A robot's side camera looks forwards through this pane, which also hides it from view.

- The pane closes an opening in a moulded housing: 21 mm wide, 56 mm high, corner radius 3 mm, wall about 2.6 mm thick at the inner edge and 3.2 mm at the outer one.
- Datum: the opening's inner lower corner, on the wall's outer face.
- The outer face is almost flat. It falls back about 3 mm from the inner to the outer edge, and the pane must continue it.
- Behind it stands the camera, about 3 mm clear. Its two lenses, 8 mm across, are 9.5 mm from the inner edge, at heights of 12 and 44 mm.
- Guests touch it, and staff wipe it daily.
- No load but a finger's push.
- 1,500 a year, fitted from the front.

It has to be clear to a camera, dark to a guest and tough under daily wiping. Smoked polycarbonate is clear, dark and hard to break, and polished steel moulds both faces clear. But it is soft: bare, it gets scratched and dull under daily wiping. So its outer face gets a scratch-resistant hard coat before it is fitted, with the edges masked for the bond.

The pane is as thick as the wall, about 2.6 to 3.2 mm, and follows its curve, so both faces run on without a step. It is 0.1 mm smaller than the opening on every side, which leaves room for the bond. Bonding needs no screws or clips in front of the lenses. The opening has no ledge, so a block inside the housing holds the pane flush until the bond has set. It lies against the inside of the wall, which is as thick as the pane. It goes in and out through the side that the robot's body closes later, before the camera is fitted.

Both lenses look through a plain pane, at its full thickness. A slot-shaped recess over the upper lens, 28 x 10 mm, 0.5 mm deep and in the middle of the pane's width, would spoil that lens's picture: its inner side would run only 4 mm from the lens's middle, right over the rim, so what the lens sees aslant on that side would come through the step.

The gate is on the lower edge, away from both lenses, where the housing hides its mark.

The part in CadQuery (millimetres):

```python
"""Right pod window. The pod is the housing.

Drawn where it stands in the robot: x = 0 is the robot's middle, the front is -y, and z is the height over the floor.
The brief's datum lies at about x = -210, y = -45, z = 774. The left pane is drawn first, then mirrored.
"""

import math
import cadquery as cq

DRAFT = 1.5
BOND = 0.1  # gap for the adhesive, all round the pane's edge
WINDOW_ROUND = 3
POD = [(758, 46, 58, 1.1), (793, 46, 61, 1.1), (828, 46, 61, 1.1), (863, 43, 49, 1.05), (898, 36, 14, 0.9)]
POD_ROOT, POD_WALL = 178, 2.5
POD_WINDOW = ((210, 231), (774, 830))


def half_outline(plane, width, depth, fullness, draft=DRAFT):
    """The front half of a section, closed along y = 0. Its sides lean in by the draft."""
    reach = 3 * fullness * depth
    lean = reach * math.tan(math.radians(draft))
    return (
        cq.Workplane(plane)
        .spline(
            [(width, 0), (0, -depth), (-width, 0)],
            tangents=[(-lean, -reach), (-3 * fullness * width, 0), (-lean, reach)],
            parameters=[0, 1, 2],
            scale=False,
        )
        .close()
        .val()
    )


def pod_body(inset=0):
    """The left pod, rooted inside the body. Toward the top the wall is measured more and more aslant."""
    slant = (1, 1, 1, 1.25, 1.8)
    sections = [
        half_outline(
            cq.Plane(origin=(POD_ROOT - inset, 0, z), xDir=(0, 1, 0), normal=(0, 0, 1)),
            half - inset,
            reach + inset - inset * k,
            full,
        )
        for (z, half, reach, full), k in zip(POD, slant)
    ]
    return cq.Workplane(obj=cq.Solid.makeLoft(sections))


def pod_window_frame(play):
    (x0, x1), (z0, z1) = POD_WINDOW
    return (
        cq.Workplane("XZ", origin=(0, -30, 0))
        .center((x0 + x1) / 2, (z0 + z1) / 2)
        .rect(x1 - x0 - 2 * play, z1 - z0 - 2 * play)
        .extrude(30)
        .edges("|Y")
        .fillet(WINDOW_ROUND - play)
    )


def make_left_pod_window():
    """Plain over both lenses. Its outer face gets a hard coat, which isn't drawn."""
    return pod_window_frame(BOND).intersect(pod_body()).cut(pod_body(POD_WALL))


part = make_left_pod_window()

result = part.mirror("YZ")
```
